- **Job:** carries the whole of a small line-following car, and its circuit. Pupils solder leaded parts to it.
- **Datum:** x forward from the wheel axis, y from the centreline.
- **Motors, on top:** axes at x 10.55, y ±24; bosses 6.2 mm; M2 threads 8.5 mm to each side in y. A 6 mm worm on each shaft must pass through.
- **Gears, below:** 17 mm across, at x 0, y ±24, their tops 0.2 mm under the board.
- **Axle bearings, below:** at x 0, y ±12.8 and ±35.2, each with a key 4.2 × 3.2 mm (x × y) and a screw from above with a 5.5 mm washer.
- **Battery holder:** 31 × 57 mm (x × y), centred at x 40.
- **Skid:** M4 bolt at x 75. **Signal lamps:** x 72, y ±35.1.
- **Wheels:** inner faces at y ±41.6, rising above the board.
- **Load:** 50 N by hand at x 40.
- **Room:** x up to 86.5; the car may be 100 mm long, and its tyres reach back to x -13.5.
- **Quantity:** 20,000 a year; dry rooms.

This plate has to be both circuit and frame, so it is 1.6 mm FR4, etched on one side, drilled and routed. With all the tracks underneath, pupils solder on one face.

The rear deck is 76 mm wide. That just supports the outer bearing screws' washers, which reach y 37.95, and leaves 3.6 mm to each wheel. The waist narrows to 61 mm, 2 mm a side more than the battery holder. Two ears carry the signal lamps, and the nose ends in an arc at x 86.

Holes of 6.3 mm centre the motor bosses and let the worms through. Routed sockets of 4.3 × 3.3 mm place the bearings. Both have 0.1 mm of play, because they set the gear mesh. A 10 × 3 mm slot gives each gear room where it comes closest.

At x 40 the section has no holes. The 50 N load, carried between axle and skid, gives 933 N·mm / 26 mm³ = 36 MPa, far below FR4's strength.

CAD program (build123d, mm):

```python
"""Chassis board."""

import math
from build123d import *

SIDES = {"right": -1, "left": 1}
MODULE = 0.5
CENTRE_PLAY = 0.05  # added to the centre distance, so that moulded teeth never bind; the play of pilots and sleeves adds 0.2 at most
WORM_D = 6
WORM_PITCH_D = WORM_D - 2 * MODULE
GEAR_TEETH = 32
BOARD_T = 1.6
REAR_X, STEP_X, DECK_Y, WAIST_Y, BOARD_CORNER = -9, 22.3, 38, 30.5, 1
NECK_X, EAR_X, EAR_Y, EAR_R, NOSE_X = 67.3, 72, 35.1, 3.2, 86
EAR_FROM, EAR_TO = 160, 32  # where the ear's round begins and ends, in degrees from straight ahead
MOTOR_X = (WORM_PITCH_D + MODULE * GEAR_TEETH) / 2 + CENTRE_PLAY
MOTOR_Y = 24
SLOT_L, SLOT_W = 10, 3  # for each gear
SKID_X = 75
M2_HOLE, M4_HOLE = 2.2, 4.3
PILOT_PLAY = 0.1  # of the motors' bosses and the sleeves' keys in the board; these set the mesh
SLEEVE_PITCH = 22.4  # the two sleeves of an axle, evenly about its gear
KEY_L = 4.2
KEY_W = 3.2
KEY_CORNER = 0.6
OUTER_Y, INNER_Y = MOTOR_Y + SLEEVE_PITCH / 2, MOTOR_Y - SLEEVE_PITCH / 2
FRONT_BOSS_D = 6.2
MOUNT_PCD = 17
PITCH = 2.54
CHIP_X = 61.2
TRIMMER_AT = (62, 13)
TRIMMER_PINS = 5
TRANSISTOR_AT = (71.6, 15.8)
SENSOR_AT = (73.4, 9.7)
SENSOR_PINS = 3
FLOOR_LAMP_AT = (79.1, 9.7)
CAPACITOR_AT, CAPACITOR_PINS = (79.5, 17.2), 2.5
SENSOR_RESISTOR_AT, BASE_RESISTOR_AT, PULL_UP_AT = (64.8, 7), (62.3, 20), (62.3, 23.3)
LAMP_RESISTOR_AT, FLOOR_RESISTOR_AT = (70, 24.7), (75.7, 24.7)
DIODE_AT = (9.5, 9.2)  # flywheel diodes
DECOUPLING_AT, DECOUPLING_PINS = (57.5, 7), 2.5  # a leaded 100 nF under the board, at the chip's supply pin
MOTOR_PLUS_AT, MOTOR_MINUS_AT = (15.5, 6.3), (2.5, 4)  # wire pads
BATTERY_PLUS_AT, BATTERY_MINUS_AT = (20.5, 8), (22, 13)
FUSE_AT, FUSE_PINS = (18.4, 0), 2 * PITCH  # resettable, leaded
SWITCH_AT = (MOTOR_X, 0)
SWITCH_PIN = 2
SWITCH_ROW = 4.5


def polar(r, degrees, about=(0, 0)):
    return about[0] + r * math.cos(math.radians(degrees)), about[1] + r * math.sin(math.radians(degrees))


def on_side(at, side):
    return at[0], side * at[1]


def row(at, step, count=2):
    """Evenly spaced pins about a point."""
    return [(at[0] + step[0] * (k - (count - 1) / 2), at[1] + step[1] * (k - (count - 1) / 2)) for k in range(count)]


def lead_holes():
    """For each leaded part its drill, and its holes in the order of its pins. Of each mirrored pair, the odd number is on the right."""
    holes = {
        "U1": (0.8, row((CHIP_X, -1.5 * PITCH), (PITCH, 0), 4) + row((CHIP_X, 1.5 * PITCH), (-PITCH, 0), 4)),
        "SW1": (0.9, [p for middle in row(SWITCH_AT, (0, SWITCH_ROW)) for p in row(middle, (SWITCH_PIN, 0), 3)]),
        "BT1": (1.4, [BATTERY_PLUS_AT, BATTERY_MINUS_AT]),
        "F1": (0.8, row(FUSE_AT, (0, -FUSE_PINS))),
        "C3": (0.8, row(DECOUPLING_AT, (DECOUPLING_PINS, 0))),
    }
    for k, side in enumerate(SIDES.values()):
        along, across = (3 * PITCH, 0), (0, side * 3 * PITCH)
        x, y = TRIMMER_AT
        ends = row((x, side * (y - TRIMMER_PINS / 2)), (-side * TRIMMER_PINS, 0))
        holes |= {
            f"R{1 + k}": (0.8, row(on_side(LAMP_RESISTOR_AT, side), across)),
            f"R{3 + k}": (0.8, row(on_side(PULL_UP_AT, side), along)),
            f"R{5 + k}": (0.8, row(on_side(FLOOR_RESISTOR_AT, side), across)),
            f"R{7 + k}": (0.8, row(on_side(SENSOR_RESISTOR_AT, side), along)),
            f"R{9 + k}": (0.8, row(on_side(BASE_RESISTOR_AT, side), along)),
            f"R{11 + k}": (0.8, row(on_side(SENSOR_AT, side), (SENSOR_PINS, 0))),
            f"RV{1 + k}": (1, [ends[0], (x, side * (y + TRIMMER_PINS / 2)), ends[1]]),
            f"Q{1 + k}": (0.8, row(on_side(TRANSISTOR_AT, side), (-PITCH, 0), 3)),
            f"C{1 + k}": (0.8, row(on_side(CAPACITOR_AT, side), (CAPACITOR_PINS, 0))),
            f"D{1 + k}": (0.8, row((EAR_X, side * EAR_Y), (-PITCH, 0))),
            f"D{3 + k}": (0.8, row(on_side(FLOOR_LAMP_AT, side), (-PITCH, 0))),
            f"D{5 + k}": (0.8, row(on_side(DIODE_AT, side), (-3 * PITCH, 0))),
            f"M{1 + k}": (1.4, [on_side(MOTOR_PLUS_AT, side), on_side(MOTOR_MINUS_AT, side)]),
        }
    return holes


MOTOR_SCREWS = [p for side in SIDES.values() for p in row((MOTOR_X, side * MOTOR_Y), (0, side * MOUNT_PCD))]
SLEEVE_SCREWS = [(0, side * y) for side in SIDES.values() for y in (OUTER_Y, INNER_Y)]
FIXING_HOLES = [
    (FRONT_BOSS_D + PILOT_PLAY, row((MOTOR_X, 0), (0, 2 * MOTOR_Y))),
    (M2_HOLE, MOTOR_SCREWS),
    (M4_HOLE, [(SKID_X, 0)]),
]


def board_outline():
    """Rear deck, waist, ears and nose, with the two gear slots and the sockets of the sleeves' keys."""
    ear = [polar(EAR_R, a, (EAR_X, EAR_Y)) for a in (EAR_FROM, 90, EAR_TO)]
    left = [(REAR_X, DECK_Y), (STEP_X, DECK_Y), (STEP_X, WAIST_Y), (NECK_X, WAIST_Y), ear[0]]
    with BuildSketch() as outline:
        with BuildLine():
            Line(left[0], on_side(left[0], -1))
            for side in SIDES.values():
                Polyline(*[on_side(p, side) for p in left])
                ThreePointArc(*[on_side(p, side) for p in ear])
            ThreePointArc(ear[2], (NOSE_X, 0), on_side(ear[2], -1))
        make_face()
        fillet(outline.vertices().filter_by_position(Axis.X, REAR_X, NECK_X), BOARD_CORNER)
        with GridLocations(0, 2 * MOTOR_Y, 1, 2):
            SlotOverall(SLOT_L, SLOT_W, mode=Mode.SUBTRACT)
        with Locations(*SLEEVE_SCREWS):
            RectangleRounded(KEY_L + PILOT_PLAY, KEY_W + PILOT_PLAY, KEY_CORNER, mode=Mode.SUBTRACT)
    return outline.sketch


outline = board_outline()
with BuildPart() as board:
    with BuildSketch():
        add(outline)
        for d, places in [*FIXING_HOLES, *lead_holes().values()]:
            with Locations(*places):
                Circle(d / 2, mode=Mode.SUBTRACT)
    extrude(amount=BOARD_T)

result = board.part
```
